- Foot of a telescopic leg: joins the leg's motor housing to a cardan joint and lets the wiring out.
- Datum: joint pin's axis, z up the leg, y toward the cable side.
- Joint: block 21 mm long on a 4 × 35 mm pin; two caps hold the pin with M2 screws 14 mm along it, 5 mm to either side.
- Housing: 36 mm outside, end face at z = 33, pilot bore 30.2 mm and 3 mm deep, then M30 × 1 to 11.5 mm.
- Lead connector: body 11 mm, flange 13 × 1 mm, enters from +y at z = 18. Three leads with a spare turn lie behind it.
- Cable outlet: sits flat at y = 14, with M2 screws at x = ±8, z = 13 and 29.7, and shuts the connector in.
- The next leg's joint is 42 mm to the side.
- Load 250 N, push or pull; leans up to 26°.
- Indoors; 900 a year.

Most of this part is round and has to share an axis with the housing, so it is turned from bar. The cheeks and the outlet's flat are milled afterwards. Free-cutting steel suits the eight small M2 threads; nickel plating keeps it from rusting.

The body is 36 mm across, flush with the housing, and leaves 6 mm to the next leg. The cheeks are 21.06 mm apart and 16 mm wide. Half-round seats in their ends take the pin, so the joint goes in from the end as one unit.

A bore of 18 mm starts 12 mm above the pin and holds the leads' spare turn. That leaves a 3 mm floor above the 9 mm deep slot. Toward the housing it opens to 25 mm, with 1.7 mm of wall left under the thread's relief groove. The side hole is 11 mm, with a seat 1.1 mm deep that sinks the connector's flange below the flat.

The part in build123d (millimetres):

```python
"""Lower fork."""

from build123d import *

PITCH = {2: 0.4, 2.5: 0.45, 3: 0.5, 4: 0.7, 6: 1, 8: 1.25}
SLIP = 0.03
LEAD_IN = 0.4
PIN_D = 4
BLOCK_X = 21
FORK_GAP = BLOCK_X + 0.06
CAP_W = 16
CAP_AT = 12
CAP_SCREW = 5
FORK_CAP_AT = 14
FORK_CAP_THREAD = 4.5
STRUT_D = 36
SEAM = 0.3
FORK_TOP = 33
FORK_CROTCH, FORK_FILLET = 9, 4
FORK_BORE, FORK_FLOOR, FORK_MOUTH, FORK_MOUTH_FROM = 18, 12, 25, 34
M30 = 30
M30_L = 6
M30_RELIEF = 28.4
RELIEF_L = 2
PILOT_D = 30.2
PILOT_L = 2
SPIGOT_L = PILOT_L + RELIEF_L + M30_L
OUTLET_FLAT = 14
OUTLET_SCREW_X = 8
OUTLET_SCREW_Z = (13, 29.7)
OUTLET_THREAD = 5.2
LEAD_HOLE, LEAD_HOLE_Z, LEAD_SPOT, LEAD_SPOT_DEPTH = 11, 18, 13.5, 1.1  # for the leads' connector, which the outlet shuts in
DOWN = (Align.CENTER, Align.CENTER, Align.MAX)
Y = Vector(0, 1, 0)


def facing(point, normal):
    """A place at point whose z is normal."""
    return Plane(Vector(point), z_dir=Vector(normal)).location


def bore(d, depth):
    Cylinder(d / 2, depth, align=DOWN, mode=Mode.SUBTRACT)


def tapped(d, depth):
    """A blind thread, drilled two and a half pitches deeper."""
    bore(d, depth)
    bore(d - PITCH[d], depth + 2.5 * PITCH[d])


def section(points, rounds=(), radius=0):
    """Half the section of a turned piece from (diameter, z) points; the corners in rounds take the radius."""
    with BuildSketch(Plane.XZ) as half:
        Polygon(*[(d / 2, z) for d, z in points], align=None)
        if rounds:
            fillet([half.vertices().sort_by_distance((d / 2, z, 0))[0] for d, z in rounds], radius)
    return half.sketch


def spigot(shoulder, sense):
    """From a shoulder outward: pilot, relief and M30 x 1 thread."""
    steps = [(PILOT_D - SLIP, 0), (PILOT_D - SLIP, PILOT_L), (M30_RELIEF, PILOT_L), (M30_RELIEF, PILOT_L + RELIEF_L), (M30, PILOT_L + RELIEF_L), (M30, SPIGOT_L - 0.7), (M30 - 1.4, SPIGOT_L)]
    return [(d, shoulder + sense * z) for d, z in steps]


def cap_holes(seat, ends=(-1, 1), z=0, at=CAP_AT):
    return [seat * Pos(end * at, y, z) for end in ends for y in (-CAP_SCREW, CAP_SCREW)]


def cheeks(crotch, radius):
    """Cuts the end of a round body down to two cheeks, with the pin's seat and the caps' threads."""
    with BuildSketch(Plane.XZ) as slot:
        RectangleRounded(FORK_GAP, 2 * crotch, radius)
    with BuildSketch(Plane.YZ) as flanks:
        with GridLocations(CAP_W + STRUT_D, 0, 2, 1):
            RectangleRounded(STRUT_D, 2 * crotch, radius)
        Circle(PIN_D / 2)
    for cut in (slot, flanks):
        extrude(cut.sketch, STRUT_D, both=True, mode=Mode.SUBTRACT)
    with Locations(*cap_holes(Rot(180, 0, 0), at=FORK_CAP_AT)):
        tapped(2, FORK_CAP_THREAD)


FORK_END = FORK_TOP + SPIGOT_L
FORK_OUTSIDE = [(STRUT_D, 0), (STRUT_D, FORK_TOP - SEAM), (STRUT_D - 2 * SEAM, FORK_TOP), *spigot(FORK_TOP, 1)]
FORK_INSIDE = [(FORK_MOUTH + 2 * LEAD_IN, FORK_END), (FORK_MOUTH, FORK_END - LEAD_IN), (FORK_MOUTH, FORK_MOUTH_FROM), (FORK_BORE + 3, FORK_MOUTH_FROM), (FORK_BORE, FORK_MOUTH_FROM - 1.5)]
OUTLET_HOLES = [facing((x, OUTLET_FLAT, z), Y) for z in OUTLET_SCREW_Z for x in (-OUTLET_SCREW_X, OUTLET_SCREW_X)]
LEAD_WAY = facing((0, OUTLET_FLAT, LEAD_HOLE_Z), Y)

half = section([(0, 0), *FORK_OUTSIDE, *FORK_INSIDE, (FORK_BORE, FORK_FLOOR), (0, FORK_FLOOR)])
with BuildPart() as fork:
    revolve(half, Axis.Z)
    cheeks(FORK_CROTCH, FORK_FILLET)
    with Locations((0, OUTLET_FLAT, 0)):
        Box(STRUT_D, STRUT_D, FORK_TOP, align=(Align.CENTER, Align.MIN, Align.MIN), mode=Mode.SUBTRACT)
    with Locations(*OUTLET_HOLES):
        tapped(2, OUTLET_THREAD)
    with Locations(LEAD_WAY):
        bore(LEAD_HOLE, OUTLET_FLAT)
        bore(LEAD_SPOT, LEAD_SPOT_DEPTH)

result = fork.part
```
